A hand knob's shaft must turn with steady friction, so that a hanging torch cannot wind it back. A self-locking nut on the shaft's tail sets the friction. Between nut and bearing a piece is needed that keeps the rubbing away from the nut, which would otherwise work loose.

- Shaft tail: 8 mm diameter with one flat 3 mm from the axis, M8 thread at its end.
- On one side: a bronze thrust washer, 10.2 mm bore and 14 mm outside, which stands still.
- On the other: an M8 nut 13 mm across flats, or a disc spring standing on its 16 mm rim.
- Squeeze: up to 210 N.
- Friction torque passed to the shaft here: about 0.2 N m.
- Two per machine, 600 a year.

The piece has to turn with the shaft, so its hole copies the tail's flat. Nut, spring and washer then turn as one, and all the rubbing happens on the bronze. A plain round washer could slip against the nut and slowly unscrew it.

I cut it by laser from 2 mm DC01 sheet, tumble it and zinc plate it. The hole is 8.3 mm with its flat 3.15 mm from the axis: 0.15 mm of play lets it slide along the tail as the nut is set. The flat's corner sits 2.65 mm out, so 0.2 N m presses on it with 76 N, little for a 2 mm edge.

The outside is 17 mm. That covers the whole bronze face and gives the spring's 16 mm rim 0.5 mm to spare all round. The pressure on the bronze is 210 N on 72 mm², or 2.9 MPa.

The part in CadQuery (millimetres):

```python
"""Drag washer. Turns with the knob's shaft. Where the torch hangs on the shaft, the nut sets a disc spring on it to 210 N: 0.4 N m of drag against the torch's 0.22, half of it at this washer and half at a second bronze washer further up the shaft."""

import cadquery as cq

DRAG_WASHER_D = 17
DRAG_WASHER_T = 2
PINION_SHAFT = 10
PINION_TAIL = 8
TAIL_FLAT = 3

flat = (
    cq.Workplane("XY")
    .box(
        PINION_SHAFT / 2 - (TAIL_FLAT + 0.15),
        PINION_TAIL,
        DRAG_WASHER_T,
        centered=(False, True, False),
    )
    .translate((TAIL_FLAT + 0.15, 0, 0))
)

washer = (
    cq.Workplane("XY")
    .circle(DRAG_WASHER_D / 2)
    .circle(PINION_TAIL / 2 + 0.15)
    .extrude(DRAG_WASHER_T)
    .union(flat)
)

result = washer
```
